An axial impeller lifts water through a pool cleaner, and its jet presses the robot to the wall. The duct guides that flow. Datum: impeller axis, at the height of the mounting posts' tops; z up, mm.

- Impeller: Ø64, 2,700 rpm, blades from z 2.5 to 16.7. It must never touch.
- Posts: four at (±14, ±44), pilot holes for 3.5 mm screws.
- Water arrives from all sides underneath, about 200 litres a minute.
- An outlet grille, with a foot ring of Ø71, begins at z 23. The flow should pass into it without a large gap.
- The impeller is fitted first, so the duct goes on from above.
- Submerged in treated pool water to 35 °C; 20,000 a year.

Tip gap and inlet shape are what matter here. The bore has a radius of 33 mm at the top and 33.3 mm just above the mouth. That leaves 1 to 1.3 mm round most of the blades' height, and the taper doubles as draft for the core.

Water turns in from the sides, so the lowest 3 mm flare to a bell mouth of 35.6 mm radius. A sharp edge there would make the flow break away from the wall near the tips.

The ring is 22.7 mm high and ends 0.3 mm under the grille. Four lugs, 11 mm wide and 3 mm thick, reach out to the posts and leave the space between them open to the water.

It is a plain ABS moulding, parted at its foot, with no slides. The loads are small, and the robot's shell and the grille keep most of the sun off the piece, so nothing dearer is needed.

The part in CadQuery (millimetres):

```python
"""Pump duct. The posts' tops, z = 0 in the brief, lie at z = 168 here."""

import math

import cadquery as cq

BOTH = (1, -1)
CLEAR_D = 3.9
GRILLE_Z = 191
IMPELLER_D, IMPELLER_Z = 64, 168
DUCT_POST = (14, 44)


def four(x, y):
    return [(i * x, j * y) for i in BOTH for j in BOTH]


r, z, top = IMPELLER_D / 2 + 1, IMPELLER_Z, GRILLE_Z - 0.3
x, y = DUCT_POST
base = cq.Workplane("XY", origin=(0, 0, z))

arm = base.slot2D(2 * math.hypot(x, y) + 11, 11, math.degrees(math.atan2(y, x))).extrude(3)
holes = base.pushPoints(four(*DUCT_POST)).circle(CLEAR_D / 2).extrude(3)
wall = (
    cq.Workplane("XZ")
    .polyline([(0, z), (r + 5, z), (r + 4.9, z + 1.5), (r + 2.7, z + 4), (r + 2.3, top), (0, top)])
    .close()
    .revolve(360, (0, 0), (0, 1))
)
# bore with its bell mouth
bore = (
    cq.Workplane("XZ")
    .polyline([(0, z), (r + 2.6, z), (r + 0.3, z + 3), (r, top), (0, top)])
    .close()
    .revolve(360, (0, 0), (0, 1))
)

result = arm.union(arm.mirror("YZ")).cut(holes).union(wall).cut(bore)
```
